- One of two lengthwise members low in a cargo aircraft's pod. They carry the cargo floors and the tank floor.
- Datum: x from the centreline, y aft of the nose, z up from the ground, in mm. The member stands upright at x 110.
- Floors lie on it at z 284.
- Belly skin, inside, at x 113: z 189 at y 700, 162 at y 1000 and 1300, 176 at y 1620, 190 at y 1920.
- A closed wall ends at y 626. Four 9 mm bulkheads cross the member, front faces at y 873, 1210, 1496 and 1853.
- Load on each member at 3.8 g: 570 N over y 720 to 1060, 540 N over y 1072 to 1408, and 285 N over y 1509 to 1849.
- Spilt liquid must reach belly drains on the centreline at y 855, 1100, 1300 and 1525.
- An aerial lead crosses each member at z 236: at y 1760 on the port side, at y 1620 on the other.
- 60 a year.

The outline follows from belly and floors: a long plate, straight on top and curved below, about 122 mm deep at y 1300. I laser-cut it from 6 mm plywood, which needs no tool and bonds well to skin and floors.

Neither the keel nor a bulkhead may be cut in two where they cross, so they are half-lapped. The keel keeps its lower half, which makes the laps its weakest sections. Between the bulkheads at 873 and 1210 lie about 300 N of cargo and 220 N of tank on a 328 mm span, at most 520 × 0.328 / 4 = 43 N·m. The lap at 873 leaves about 57 × 6 mm, or 3,250 mm³, so the stress is at most 13 MPa. That is low for birch plywood.

Six 50 mm holes at z 236 save weight, and one in each keel passes an aerial lead. Half-round notches of 8 mm radius in the bottom edge let liquid through to the four drains.

The model, in CadQuery:

```python
"""Keel, drawn lying flat: its x is the aircraft's y, its y the aircraft's z, and its thickness runs along z from 0."""

import math
import cadquery as cq

BOND = 0.1
PLY, PLY_THICK, PLY_WEB = 6, 9, 4
POD_SEAM = 530  # height of the widest line, where hull and decks meet
POD_DRAFT = 1.5
POD_ROWS = [  # inside the skin: y, half width, top, bottom, fullness above, fullness below
    (2, 0, 530, 530, 2.1, 2.1),
    (25, 84, 610, 450, 2.1, 2.1),
    (100, 150, 688, 384, 2.2, 2.2),
    (250, 206, 772, 310, 2.4, 2.4),
    (450, 249, 838, 238, 2.6, 2.7),
    (700, 282, 866, 182, 2.9, 3.1),
    (1000, 302, 872, 158, 3.2, 3.4),
    (1300, 308, 872, 158, 3.6, 3.4),
    (1620, 308, 870, 172, 3.6, 3.4),
    (1920, 287, 851, 184, 3.0, 3.3),
    (2120, 205, 781, 234, 2.8, 3.0),
    (2220, 105, 675, 352, 2.5, 2.6),
    (2253, 0, 530, 530, 2.3, 2.3),
]
DRAINS = (605, 855, 1100, 1300, 1525, 1880)
BULKHEADS = [(622, PLY_WEB), (873, PLY_THICK), (1210, PLY_THICK), (1496, PLY_THICK), (1853, PLY_THICK)]  # front face, thickness
KEEL_X, KEEL_END, FLOOR_Z, LIMBER_D = 110, 1890, 284, 16
KEEL_HOLES, KEEL_HOLE_Z, KEEL_HOLE_D = (790, 970, 1110, 1355, 1620, 1760), 236, 50


def tan(degrees):
    return math.tan(math.radians(degrees))


def steps(start, end, count):
    return [start + (end - start) * k / count for k in range(count + 1)]


def fair(stations, rows):
    """A curve through the rows that never overshoots them."""
    runs = [b - a for a, b in zip(stations, stations[1:])]
    rates = [[(v - u) / h for u, v in zip(a, b)] for a, b, h in zip(rows, rows[1:], runs)]
    slopes = [rates[0], *([2 * p * q / (p + q) if p * q > 0 else 0 for p, q in zip(a, b)] for a, b in zip(rates, rates[1:])), rates[-1]]

    def at(station):
        k = max(0, min(sum(station >= s for s in stations) - 1, len(runs) - 1))
        h, t = runs[k], (station - stations[k]) / runs[k]
        return [(1 + 2 * t) * (1 - t) ** 2 * a + t * (1 - t) ** 2 * h * p + t * t * (3 - 2 * t) * b + t * t * (t - 1) * h * q for a, b, p, q in zip(rows[k], rows[k + 1], slopes[k], slopes[k + 1])]

    return at


def limit(holds, good, bad):
    """The last value between good and bad at which a test still holds."""
    for _ in range(22):
        middle = (good + bad) / 2
        good, bad = (middle, bad) if holds(middle) else (good, middle)
    return good


POD_NOSE, POD_TAIL = POD_ROWS[0][0], POD_ROWS[-1][0]


def pod_station(y):
    return math.acos(1 - 2 * (y - POD_NOSE) / (POD_TAIL - POD_NOSE))


POD_LINES = fair([pod_station(row[0]) for row in POD_ROWS], [row[1:] for row in POD_ROWS])


def pod_ring(u, way):
    half, top, bottom, above, below = POD_LINES(u)
    return (half, top - POD_SEAM, above) if way > 0 else (half, POD_SEAM - bottom, below)


def pod_half_width(y, z):
    half, high, full = pod_ring(pod_station(y), z - POD_SEAM)
    rise = abs(z - POD_SEAM)
    return (half - tan(POD_DRAFT) * rise) * (1 - (rise / high) ** full) ** (1 / full) if rise < high else 0


def pod_height(x, y, way):
    return limit(lambda z: pod_half_width(y, z) > abs(x), POD_SEAM + way * 1e-6, POD_SEAM + way * 400)


def bay(k):
    """The room behind a bulkhead."""
    return sum(BULKHEADS[k]) + BOND, BULKHEADS[k + 1][0] - BOND


def keel_bottom(y):
    return pod_height(KEEL_X + PLY / 2, y, -1) + BOND


def keel_lap(y):
    return round((keel_bottom(y) + FLOOR_Z) / 2)


def make_keel():
    belly = [(y, keel_bottom(y)) for y in steps(bay(0)[0], KEEL_END, 30)]
    keel = (
        cq.Workplane("XY")
        .spline(belly, parameters=list(range(len(belly))))
        .lineTo(KEEL_END, FLOOR_Z)
        .lineTo(belly[0][0], FLOOR_Z)
        .close()
        .extrude(PLY)
    )
    for y, thickness in BULKHEADS[1:]:
        lap = cq.Workplane("XY").box(thickness + 2 * BOND, 400 - keel_lap(y), PLY, centered=False)
        keel = keel.cut(lap.translate((y - BOND, keel_lap(y), 0)))
    limbers = cq.Workplane("XY").pushPoints([(y, keel_bottom(y)) for y in DRAINS[1:-1]]).circle(LIMBER_D / 2).extrude(PLY)
    holes = cq.Workplane("XY").pushPoints([(y, KEEL_HOLE_Z) for y in KEEL_HOLES]).circle(KEEL_HOLE_D / 2).extrude(PLY)
    return keel.cut(limbers).cut(holes)


result = make_keel()
```
